We need the piece that joins an electric motor to a boat's jet pump, in line with the pump's shaft. 150 a year.

Datum is the pump's machined pad, on the shaft's axis, x towards the motor. A bearing cartridge sits on the pad with a flange 50 mm across and 6 mm thick; its 34 mm body reaches x = 10. The jet pushes this flange off the pad with 250 N, and your piece has to hold it down. The pad has four M5 threads on a 70 mm circle, at 45 degrees to the vertical.

The coupling is 25 mm across, from x = 15 to 45. Its set screws, at x = 20 and 40, are reached from above with a key.

The motor's face is at x = 56, with a 20 mm pilot 2 mm high and four M4 threads on a 30 mm circle, also at 45 degrees. It weighs 1.05 kg, is 84 mm long and peaks at 3.5 N m. A ledge lies 32.5 mm below the axis. Bilge air is salty.

Alignment decides the form. A round bell can have the seat for the 50 mm flange and the 20.04 mm pilot hole bored from the same open end, in one setting, so they share an axis. I turn it from 6061-T6 and anodise it against the salt air.

The flange seat is 5.9 mm deep for a 6 mm flange. The bell therefore stays 0.1 mm off the pad, and its four M5 screws clamp the cartridge. The 250 N thrust adds only about 63 N to each.

The barrel is 60 mm outside and 46 mm inside. Its 7 mm wall is far stronger than the motor's weight and torque ask, and keeps the motor from nodding. The bore clears the coupling and the heads of the M4 screws, which go in from inside.

A 30 x 9 mm window on top runs from x = 15 to 45 and reaches both set screws. The 79 mm flange is milled flat 31.5 mm below the axis, to clear the ledge.

CAD program (CadQuery, mm):

```python
"""Motor bell. Centres the motor on the bearing cartridge and clamps that to the pump's pad; the window reaches the coupling.
The pad, the brief's x = 0, lies at x = 268 here; z is up from the shaft's axis"""

import cadquery as cq

PAD_X = 268
HOUSING_FLANGE = 50
BELL_D, BELL_FLANGE, BELL_BOLTS, BELL_BORE, MOTOR_X, MOTOR_BOLTS, MOTOR_PILOT = 60, 79, 70, 46, 324, 30, 20
BELL_FLAT, BELL_WINDOW = 31.5, (30, 9, 4)
COUPLING_X = 283


def through(diameter, bolt_circle, x, reach=8):
    """Four holes on a bolt circle, through a shell at the plane x."""
    return (
        cq.Workplane("YZ", origin=(x, 0, 0))
        .polarArray(bolt_circle / 2, 45, 360, 4)
        .circle(diameter / 2)
        .extrude(reach, both=True)
    )


a, r, f, seat = PAD_X + 0.1, BELL_D / 2, BELL_FLANGE / 2, HOUSING_FLANGE / 2

# The half section through (x, radius) points
bell = (
    cq.Workplane("XY")
    .polyline([
        (a, seat + 0.5), (a, f - 0.5), (a + 0.5, f), (PAD_X + 7.5, f), (PAD_X + 8, f - 0.5), (PAD_X + 8, r),
        (MOTOR_X - 1, r), (MOTOR_X, r - 1), (MOTOR_X, MOTOR_PILOT / 2 + 0.02),
        (MOTOR_X - 6, MOTOR_PILOT / 2 + 0.02), (MOTOR_X - 6, BELL_BORE / 2),
        (PAD_X + 6, BELL_BORE / 2), (PAD_X + 6, seat), (a + 0.5, seat),
    ])
    .close()
    .revolve(360, (0, 0, 0), (1, 0, 0))
)

length, width, corner = BELL_WINDOW
window = (
    cq.Workplane("XY", origin=(COUPLING_X + 15, 0, 0))
    .rect(length, width)
    .extrude(f)
    .edges("|Z")
    .fillet(corner)
)
below_flat = (
    cq.Workplane("XY", origin=(PAD_X, 0, -BELL_FLAT))
    .rect(2 * BELL_FLANGE, 2 * BELL_FLANGE)
    .extrude(-f)
)

result = (
    bell.cut(window)
    .cut(below_flat)
    .cut(through(5.5, BELL_BOLTS, PAD_X + 4))
    .cut(through(4.5, MOTOR_BOLTS, MOTOR_X))
)
```
